A pool cleaner's drive pulley must also turn its scrubbing brush, at about twice the pulley's speed. Design the gear between them.

Measure from the gear's axis, and x from the machine's middle plane. The pulley is 70 mm above: 20 teeth, module 2.5, x 161 to 184.5, then a flange 58 mm across to x 186.5. The brush pinion is 48 mm below: 14 teeth, module 1.5, x 148 to 160.5; the gear must also keep it from sliding outward. Both have 20° involute teeth.

The gear runs on a fixed stub, 26 mm across at x 145 and tapering by 0.6° a side, between a shoulder at x 147.6 and a cover at x 187. Foam blocks stand 50 mm to each side of the axis. The track that the pulley drives passes above them on both sides, its teeth also 50 mm from the axis.

The pulley gives 3 N m, and 6 N m at its peak, in which case a jammed brush takes it all. Water and sand, no grease; 60,000 a year.

The centre distances settle the teeth: 2 × 70 / 2.5 - 20 = 36 for the wide stage, and 2 × 48 / 1.5 - 14 = 50 for the fine one. The brush then turns 20/36 × 50/14 = 1.98 times as fast as the pulley.

Both stages are one acetal moulding, which runs wet without grease. At the 6 N m peak the pulley's teeth push with 240 N, and the fine teeth pass on 240 × 45 / 37.5 = 288 N. Over 12 mm of face that is about 39 MPa at their roots, which acetal stands for a short jam if the roots are rounded; from sharp corners it would crack. So the roots have fillets of 0.4 mm on the fine teeth and 0.6 mm on the wide stage's. These rise 0.23 of the module from the roots, and the mating tips stop at 0.25 of it, so they pass clear.

The wide stage is 95 mm across, 2.5 mm clear of the foam and the track, and ends 0.5 mm short of the pulley's flange. It starts 1 mm outside the pinion's end and so keeps the pinion in. I core both stages down to thin rims, with eight spokes in the wide one. The bore follows the stub's taper with 0.5 mm of play.

CAD program (FreeCAD, mm):

```python
"""Compound gear. Wide stage under the pulley, fine stage over the brush's pinion. z here is the brief's x, and y is up."""

import FreeCAD as App
import Part
from FreeCAD import Vector
from math import acos, cos, degrees, pi, radians, sin, sqrt, tan

DRAFT = 0.6
PLAY = 0.5                                  # on the diameter of a wet plain bearing
MODULE = 2.5
COMPOUND_TEETH = 36
FINE_MODULE = 1.5
FINE_TEETH = 50
ROOT_RISE = 0.23                            # height of the root fillets, in modules; the mating tips stop at 0.25
TEETH_X = (161, 184.5)
FLANGE_X = 186.5
FINE_X = (148.5, 161.5)
STUB_D = 26
STUB_ROOT = 145


def polar(radius, angle):
    return Vector(radius * cos(radians(angle)), radius * sin(radians(angle)), 0)


def boss(start, end, d):
    """A round boss along z that narrows from start to end."""
    length = abs(end - start)
    return Part.makeCone(d / 2, d / 2 - length * tan(radians(DRAFT)), length, Vector(0, 0, start), Vector(0, 0, end - start))


def line(start, end):
    return Part.LineSegment(start, end).toShape()


def arc(start, middle, end):
    return Part.Arc(start, middle, end).toShape()


def fillet(start, corner, end):
    """The arc from start to end, both equally far from the corner, tangent to both legs."""
    leg, chord = (corner - start).Length, (end - start).Length
    middle = (corner * chord + (start + end) * leg) * (1 / (chord + 2 * leg))
    return arc(start, middle, end)


def gear(module, count, backlash, gap_on_top, inset):
    """Outline of an involute spur gear, 20 degrees, with filleted roots and a tooth or a gap toward +y."""
    pitch = module * count / 2
    base, root, tip = pitch * cos(radians(20)), pitch - 1.25 * module - inset, pitch + module - inset
    involute = lambda r: sqrt(max((r / base) ** 2 - 1, 0)) - acos(min(base / r, 1))
    half = lambda r: degrees((pi * module - backlash - 4 * inset) / (4 * pitch) + involute(pitch) - involute(r))
    foot, edges = root + ROOT_RISE * module, []
    for k in range(count):
        middle = 90 + 360 * (k + 0.5 * gap_on_top) / count
        at = lambda r, side: polar(r, middle + side * half(r))
        across = lambda r: polar(r, middle + 360 / count - half(r))      # on the next tooth
        flank = [foot, pitch, tip]
        edges.append(arc(*(at(r, -1) for r in flank)))
        edges.append(line(at(tip, -1), at(tip, 1)))
        edges.append(arc(*(at(r, 1) for r in flank[::-1])))
        # the gap's floor, with a fillet at each end
        high, low, next_low, next_high = at(foot, 1), at(root, 1), across(root), across(foot)
        reach = (next_low - low).normalize() * (high - low).Length
        edges.append(fillet(high, low, low + reach))
        edges.append(line(low + reach, next_low - reach))
        edges.append(fillet(next_low - reach, next_low, next_high))
    return Part.Wire(edges)


def teeth(start, end, module, count, gap_on_top=False):
    """A gear along z, with draft and with backlash for sand."""
    lean = abs(end - start) * tan(radians(DRAFT))
    outlines = [gear(module, count, 0.12 * module, gap_on_top, inset).translated(Vector(0, 0, z)) for z, inset in ((start, 0), (end, lean))]
    return Part.makeLoft(outlines, True, True)


def spokes(start, end, inner, outer, count, thick=2):
    foot = thick / 2
    top = foot - (end - start) * tan(radians(DRAFT))
    corners = [Vector(inner, -foot, start), Vector(inner, foot, start), Vector(inner, top, end), Vector(inner, -top, end)]
    spoke = Part.Face(Part.makePolygon(corners + corners[:1])).extrude(Vector(outer - inner, 0, 0))
    return [spoke.rotated(Vector(0, 0, 0), Vector(0, 0, 1), 360 * k / count) for k in range(count)]


def stub_d(x):
    return STUB_D - 2 * (x - STUB_ROOT) * tan(radians(DRAFT))


step = FINE_X[1]
wheel = teeth(step, TEETH_X[1] - 0.5, MODULE, COMPOUND_TEETH, gap_on_top=True)
wheel = wheel.fuse(teeth(step, FINE_X[0], FINE_MODULE, FINE_TEETH))
wheel = wheel.cut(boss(TEETH_X[1], step + 2.5, MODULE * (COMPOUND_TEETH - 2.5) - 4.6))
wheel = wheel.cut(boss(FINE_X[0], step, FINE_MODULE * (FINE_TEETH - 2.5) - 5))
wheel = wheel.fuse(boss(step, FLANGE_X, STUB_D + 5.6))
wheel = wheel.fuse(boss(step, FINE_X[0] - 0.5, STUB_D + 6)).removeSplitter()
wheel = wheel.fuse(spokes(step + 1, TEETH_X[1] - 3, 14, 40.5, 8))
wheel = wheel.cut(boss(FINE_X[0] - 0.5, FLANGE_X, stub_d(FINE_X[0] - 0.5) + PLAY))

result = wheel.removeSplitter()
Part.show(result)
```
